- One long side of a welded frame that turns work of up to 250 kg about its long axis. 480 a year.
- Datum: the middle of the part's length; y along it.
- Frame: 1,680 by 914 mm outside, 70 mm thick. The end pieces have the same section and meet this part at the corners.
- Two cross rails are welded to its inner face, centred at y −388 and y 332. Each puts up to 0.9 kN on it, in any direction, as the frame turns.
- At each rail a stop plate, 8 mm thick, which takes the fixtures' sideways push, is held on the work side by one M8 × 16 screw in the middle of the width.
- The part is used on the left and on the right.
- Sag under load: 1.5 mm at most.
- Spatter; the frame carries the welding current.

As the frame turns, the load comes from every side, so a square tube suits it: equally stiff both ways, and closed against twist. I take 70 mm S235 tube with a 4 mm wall.

Held at its ends, it sees about 0.41 kN m at the rear rail. With a section modulus of 21 cm³ that is about 20 MPa, and it sags about 0.8 mm. A heavier wall would only add weight to turn.

Both ends are sawn at 45°: 1,680 mm on the long face, 1,540 on the short one. The corners close without caps, and no open end collects spatter.

The M8 threads for the stop plates are cut straight into the 4 mm wall. That is only three turns, but the stop plate pushes across the screw and hardly pulls on it. They go through both opposite walls, so one part serves left and right.

The part in build123d (millimetres):

```python
"""Frame side. Tapped in both walls, so that it fits on either side."""

from types import SimpleNamespace as Sizes
from build123d import *

PILOT = 3  # depth of a centring recess


def facing(way, x=0, y=0, z=0):
    """The plane through a point that looks along an axis."""
    return Plane((x, y, z), (0, 1, 0) if "X" in way else (1, 0, 0), [int(way[0] + "1") * (way[1] == a) for a in "XYZ"])


SERVO_130 = Sizes(frame=130, flange=13, pilot=110, spigot=6, pcd=145, m=8, length=215, shaft=22, reach=55, key=8)
CYCLOID_40E = Sizes(od=190, flange=22, pcd=175, n=12, m=8, body=160, back=24, front=41, out=140, face=47, out_pcd=104, out_n=6, out_m=12, out_deep=22, pin=Sizes(d=8, length=20, pcd=104), shaft=36, bore=0, tail=[(36, -45)], in_pcd=0, motor=SERVO_130, ratio=121)
TUBE = 70
TUBE_WALL = 4
HOOD = Sizes(width=246, depth=250, height=264, thick=3, radius=4.5, front=-1244, m=6)
HEAD_WALL, HEAD_BACK = 20, HOOD.front + HOOD.depth
HEAD_SPOT = Sizes(d=194, deep=2)  # the reducer's face, cut after welding
STATION_SEAT = HEAD_BACK - HEAD_WALL + HEAD_SPOT.deep - CYCLOID_40E.flange
DISC = Sizes(d=200, thick=26, spigot=40, high=4, sink=13, m=12)
DISC_Y = STATION_SEAT + CYCLOID_40E.face - PILOT
END_PLATE = Sizes(width=260, height=170, thick=18, corner=30, pilot=50, deep=8, spigot=6)
ISOLATION = 4  # laminate at both ends of a frame keeps the welding current out of the bearings and the earth cores
FRAME_FRONT = DISC_Y + DISC.thick + ISOLATION + END_PLATE.thick
FRAME_LENGTH = 1680
RAIL_Y = (-490, 230)
RAIL_EAR = Sizes(length=64, width=60, thick=8, corner=4, m=8)  # at each end of a rail; the outer fixture plates butt against them
ADD, CUT, KEEP = Mode.ADD, Mode.SUBTRACT, Mode.INTERSECT
XY, MIDDLE = Plane.XY, [(0, 0)]


def spots(plane, points):
    return [plane.location * Pos(x, y) for x, y in points]


def rod(plane, d, z0, z1, points=MIDDLE, mode=ADD):
    with Locations(*spots(plane.offset((z0 + z1) / 2), points)):
        Cylinder(d / 2, abs(z1 - z0), mode=mode)


def drilled(plane, d, depth, points=MIDDLE):
    rod(plane, d, 0, -depth, points, CUT)


def outline(points, radius=0):
    with BuildSketch(mode=Mode.PRIVATE) as shape:
        area = sum(a[0] * b[1] - b[0] * a[1] for a, b in zip(points, points[1:] + points[:1]))
        Polygon(*(points if area > 0 else points[::-1]), align=None)
        if radius:
            fillet(shape.vertices(), radius)
    return shape.sketch.face()


def oblong(width, height, radius=0, x=0, y=0):
    return outline([(x + i * width / 2, y + j * height / 2) for i, j in ((-1, -1), (1, -1), (1, 1), (-1, 1))], radius)


def prism(shape, z0, z1, plane=XY, mode=ADD, taper=0):
    """An outline at z0, drawn to z1."""
    face = plane.offset(z0) * (shape if (shape.normal_at().Z > 0) == (z1 > z0) else -shape)
    extrude(face, abs(z1 - z0), taper=taper, mode=mode)


def box_tube(side, wall, length):
    """Square tube along y, about its middle."""
    prism(oblong(side, side, 2 * wall), -length / 2, length / 2, Plane.XZ)
    prism(oblong(side - 2 * wall, side - 2 * wall, wall), -length / 2, length / 2, Plane.XZ, CUT)


def mitred_tube(length):
    """Its long side lies at +x."""
    with BuildPart() as tube:
        box_tube(TUBE, TUBE_WALL, length + 2)
        prism(outline([(TUBE / 2 + 1, -length / 2 - 1), (TUBE / 2 + 1, length / 2 + 1), (-TUBE / 2 - 1, length / 2 - TUBE - 1), (-TUBE / 2 - 1, TUBE + 1 - length / 2)]), -TUBE, TUBE, mode=KEEP)
    return tube.part


EAR_FACES = [facing(side, 0, y - FRAME_FRONT - FRAME_LENGTH / 2, way * TUBE / 2) for y in RAIL_Y for side, way in (("+Z", 1), ("-Z", -1))]

with BuildPart() as side:
    add(mitred_tube(FRAME_LENGTH))
    for face in EAR_FACES:
        drilled(face, RAIL_EAR.m, TUBE_WALL)

result = side.part
```
